This spindle joins a centrifuge's removable rotor to its motor and turns at up to 3,000 rpm with 0.16 N m. Heights count from the end of the motor's shaft, which is 8 mm across with a 0.8 mm chamfer at its end and a flat 3 mm from its axis over the last 15 mm; the motor's neck ends at -20 mm, the rotor's hub has a conical seat from 16 to 12 mm across between +31 and +35 mm and a 12.2 mm bore above it, a 3 x 22 mm cross pin drives it at +28 mm, and an M6 knob seats at +67 mm and needs 10 mm of thread. If one plate is missing, up to 260 N pulls sideways at +18 mm until the machine stops itself. The rotor comes off often for washing, so water and 70% alcohol reach the spindle; 3,000 a year.

Every face that centres the rotor must run true to the motor's shaft, which calls for a turned part. Stainless 303 cuts freely and stands water and alcohol. Ground 16 mm bar gives the outside without further work.

The bore is reamed to 8 mm and is 17 mm deep, and its flat floor stands on the shaft's end, which fixes the rotor's height without a gauge. An M4 set screw bears on the shaft's flat. With a plate missing, 260 N pulls 15 mm below the cone's middle. The 12 mm pilot above it takes at most that moment: 3,900 N mm, or 23 MPa. The weak place is the motor's 8 mm shaft where it leaves the neck, 38 mm below the pull: 9,880 N mm, or 197 MPa. C45 steel yields at about 340 MPa, so a shaft of it holds; the motor's maker must confirm a steel at least as strong.

The cone, 4 mm long, takes up all play each time the rotor is put back. Above it a 12 mm pilot guides the hub on its way down. It stops 2 mm below the knob's seat, so the knob presses on the rotor and not on the spindle. A relief under the M6 thread lets the die run out. The cross hole is reamed for a press fit.

CAD program (FreeCAD, mm):

```python
"""Spindle."""

import FreeCAD as App
import Part
from FreeCAD import Vector

MOUNT_Z = 19
PLATE_T = 2
MOUNT_H = 10
MOTOR_H = 56
SHAFT_D = 8
SHAFT_OUT = 22
MOTOR_Z = MOUNT_Z + MOUNT_H + PLATE_T
SPINDLE_Z, SPINDLE_D, PILOT_D, THREAD_D, BORE_DRILL, UNREAMED = 92, 16, 12, 6, 7.8, 0.6
SPINDLE_BORE = MOTOR_Z + MOTOR_H + SHAFT_OUT - SPINDLE_Z  # its floor stands on the shaft's end
CONE = (48, 52)
PILOT_END = 82
SPINDLE_L = 94
SET_SCREW_Z = 9
CROSS_PIN_Z = 45

# Built from its lower end
r, pilot, thread = SPINDLE_D / 2, PILOT_D / 2, THREAD_D / 2
points = [
    (SHAFT_D / 2, 0), (r - 0.5, 0), (r, 0.5), (r, CONE[0]), (pilot, CONE[1]),
    (pilot, PILOT_END - 1), (pilot - 1, PILOT_END), (thread - 0.7, PILOT_END), (thread - 0.7, PILOT_END + 2),
    (thread, PILOT_END + 2), (thread, SPINDLE_L - 0.8), (thread - 0.8, SPINDLE_L), (0, SPINDLE_L),
    (0, SPINDLE_BORE), (BORE_DRILL / 2, SPINDLE_BORE), (BORE_DRILL / 2, SPINDLE_BORE - UNREAMED),
    (SHAFT_D / 2, SPINDLE_BORE - UNREAMED),
]
profile = Part.Face(Part.makePolygon([Vector(x, 0, z) for x, z in points + points[:1]]))
spindle = profile.revolve(Vector(0, 0, 0), Vector(0, 0, 1), 360)

set_screw = Part.makeCylinder(2, SPINDLE_D, Vector(0, 0, SET_SCREW_Z), Vector(1, 0, 0))  # M4
cross_pin = Part.makeCylinder(1.49, 2 * SPINDLE_D, Vector(-SPINDLE_D, 0, CROSS_PIN_Z), Vector(1, 0, 0))  # reamed for the 3 m6 pin
spindle = spindle.cut(set_screw).cut(cross_pin)

result = spindle
Part.show(result)
```
